A robot's torso is raised by a toothed belt. This part holds the belt's gearmotor at the foot of the column.

Datum: a point on the column's middle plane, at deck level, in line with the column's threads. Distances go sideways, rearward and up.
- Column: a flat flank 13 mm to the side, from 7.5 mm ahead to 18 mm behind the datum, with M5 threads 28 and 45 mm up.
- Deck: 4 mm sheet, with holes for M4 screws from below, 17 mm to the side, 24 and 72 mm back.
- Pulley: axis 48.1 mm back and 25 mm up, running sideways. The pulley is 20 mm wide over its flanges and centred on the middle plane.
- Gearmotor: Ø44, Ø22 spigot, four M4 threads on Ø35 at 45°. It lies outboard of this part.
- The belt pulls upward with 300 N at the drive's peak, besides its pretension.
- 100 a year.

The flank, the deck and the motor's face all meet one upright plane beside the pulley, so a single flat plate joins them. It is 85 × 53 mm, laser-cut from 8 mm aluminium. The Ø22 hole is reamed, because it sets the pulley's axis.

The plate lies against the column's flank, which leaves 3 mm to the pulley's flange. Cap heads would foul it there, so the four motor screws are countersunk on that side.

The belt pulls 48 mm behind the column's screws. On these two M5 alone, 17 mm apart, 300 N would make a couple of 300 × 48 / 17 = 850 N. Two M4 screws from under the deck, on either side of the motor, share that pull. They are tapped into the plate's lower edge, and 8 mm of thickness leaves 2 mm beside each thread. They end clear of the motor's screws, which sit further in.

The part in CadQuery (millimetres):

```python
"""Motor plate. The datum lies at x = 0, y = 28, z = 243; x runs sideways, y rearward and z up."""

import math
import cadquery as cq

DECK_Z = (239, 243)
WEB_HALF = 13
RAIL_Y = 28
BELT_PITCH = 5
BELT_BACK = 1.17
PULLEY_TEETH = 20
PULLEY_R = PULLEY_TEETH * BELT_PITCH / (2 * math.pi)
YOKE_Y, PULLEY_Z = (51, 59), (268, 1313)
PULLEY_Y = YOKE_Y[1] + BELT_BACK + PULLEY_R
PITCH = {4: 0.7}
CLEARANCE = {4: 4.5, 5: 5.5}

MOTOR_PLATE_X, MOTOR_PILOT = (WEB_HALF, WEB_HALF + 8), 22

plate = (
    cq.Workplane("XY", origin=(MOTOR_PLATE_X[0], RAIL_Y - 7, DECK_Z[1]))
    .box(MOTOR_PLATE_X[1] - MOTOR_PLATE_X[0], 106 - (RAIL_Y - 7), 296 - DECK_Z[1], centered=False)
    .edges("|X and >Y and >Z").fillet(12)
    .edges("|X and <Y and >Z").fillet(3)
)

# Motor pilot and the countersunk holes of the motor screws
motor_centre = (MOTOR_PLATE_X[0], PULLEY_Y, PULLEY_Z[0])
plate = plate.faces("<X").workplane(origin=motor_centre).hole(MOTOR_PILOT)
plate = (
    plate.faces("<X").workplane(origin=motor_centre)
    .polarArray(35 / 2, 45, 360, 4)
    .cskHole(CLEARANCE[4], 2 * (1.12 * 4 + 0.02), 90)
)

# Clearance holes for the screws into the web
plate = (
    plate.faces(">X").workplane(origin=(MOTOR_PLATE_X[1], RAIL_Y, 0))
    .pushPoints([(0, 271), (0, 288)])
    .hole(CLEARANCE[5])
)

# Blind tapped holes for the screws through the deck: thread, then core
deck_centre = (sum(MOTOR_PLATE_X) / 2, (52 + 100) / 2, DECK_Z[1])
tip = 12 - (DECK_Z[1] - DECK_Z[0])
for d, depth in ((4, tip + 1.6 * PITCH[4]), (4 - PITCH[4], tip + 3.6 * PITCH[4])):
    plate = (
        plate.faces("<Z").workplane(origin=deck_centre)
        .rarray(1, 100 - 52, 1, 2)
        .hole(d, depth)
    )

result = plate
```
